This part is one side of a small six-wheel robot's frame and carries three gearmotors. Lengths run from its middle, depths from its top face, and widths from its outer face.

- Gearmotors bear on it from inside the frame, with axles at 0 and ±127.5 mm, 19 mm deep. Each is 24.8 mm across, with a 7 mm boss and two M3 threads 17 mm apart, level with the axle. The M3 × 4 screws may enter 2 mm at most.
- Cross strips, 2 mm thick and 24 mm wide, lie on top at ±135.5 mm, flush with the ends.
- M4 holes on 14 mm squares, centred 14.5 mm in, at 0 and ±135.5 mm. Nuts 3.2 mm high go underneath, some right above a gearmotor, on screws and studs that end 6 mm deep.
- Accessories: two M3 clearance holes at ±42 mm, 19 mm deep.
- Load: 21 N upward at any axle, 24 mm outside the outer face.
- Nothing deeper than 36 mm, for ground clearance.
- 4,000 a year, for dry outdoor use.

Everything bolts to two faces at right angles, so stock angle does the job: 30 × 30 × 2 mm in aluminium 6063-T6, sawn to 295 mm and drilled in two set-ups from the same corner.

The screws set the wall. Through 2 mm, an M3 × 4 screw enters the gearmotor by the full 2 mm allowed. The nuts agree: the gearmotor starts 19 - 12.4 = 6.6 mm deep and a nut under a 2 mm flange ends at 5.2 mm and its screw or stud at 6 mm, so 0.6 mm stays clear. Under a 3 mm wall the nut itself would end at 6.2 mm, which leaves 0.4 mm, and the M3 screws would have half the thread.

The wheel's lever bends the upright wall with 21 × 25 = 525 N mm. On the gearmotor's 25 mm of width, less 14.3 mm of holes, that is 74 MPa, against about 170 MPa at yield.

The 30 mm flange covers the inner nuts, which reach 25.5 mm in. The upright wall ends 11 mm below the axles, inside the 36 mm limit. Holes are 7.5 mm for the bosses, 4.3 mm for M4 and 3.4 mm for M3. The pattern is symmetrical about mid-length, so one part serves both sides.

CAD program (OpenSCAD, mm):

```openscad
// Side rail, drawn upside down: z is the depth below its top face. Angle along x. The flange runs to +y and the leg to +z, from the outer corner.

$fn = 96;

length = 340;
wheel_d = 85;
axle_pitch = (length - wheel_d) / 2;
axles = [-axle_pitch, 0, axle_pitch];
frame_l = 295;
rail_leg = 30;
rail_wall = 2;
axle_drop = 19;  // axle below the rail's top
strip_w = 24;
strip_y = (frame_l - strip_w) / 2;
joint_pitch = 14;  // square of four holes
joint_inset = 14.5;  // its middle from the rail's outer face
m4_clear = 4.3;
m3_clear = 3.4;
leg_hole_pitch = 84;  // accessory holes in a rail's leg
leg_hole_drop = 19;
boss_clear = 7.5;  // clears the gearmotor's boss
flange_rows = [for (middle = [-strip_y, 0, strip_y], side = [-1, 1]) middle + side * joint_pitch / 2];
mount_pitch = 17;
eps = 0.01;

module angle() {
    rotate([90, 0, 90])
        linear_extrude(frame_l, center = true) {
            square([rail_leg, rail_wall]);
            square([rail_wall, rail_leg]);
        }
}

module flange_hole(x, y, d) {
    translate([x, y, -eps])
        cylinder(h = rail_wall + 2 * eps, d = d);
}

module leg_hole(x, z, d) {
    translate([x, rail_wall + eps, z])
        rotate([90, 0, 0])
            cylinder(h = rail_wall + 2 * eps, d = d);
}

difference() {
    angle();

    // joints at both ends, and the spare one in the middle
    for (x = flange_rows, side = [-1, 1])
        flange_hole(x, joint_inset + side * joint_pitch / 2, m4_clear);

    // motor stations
    for (x = axles) {
        leg_hole(x, axle_drop, boss_clear);
        for (side = [-1, 1])
            leg_hole(x + side * mount_pitch / 2, axle_drop, m3_clear);
    }

    for (side = [-1, 1])
        leg_hole(side * leg_hole_pitch / 2, leg_hole_drop, m3_clear);
}
```
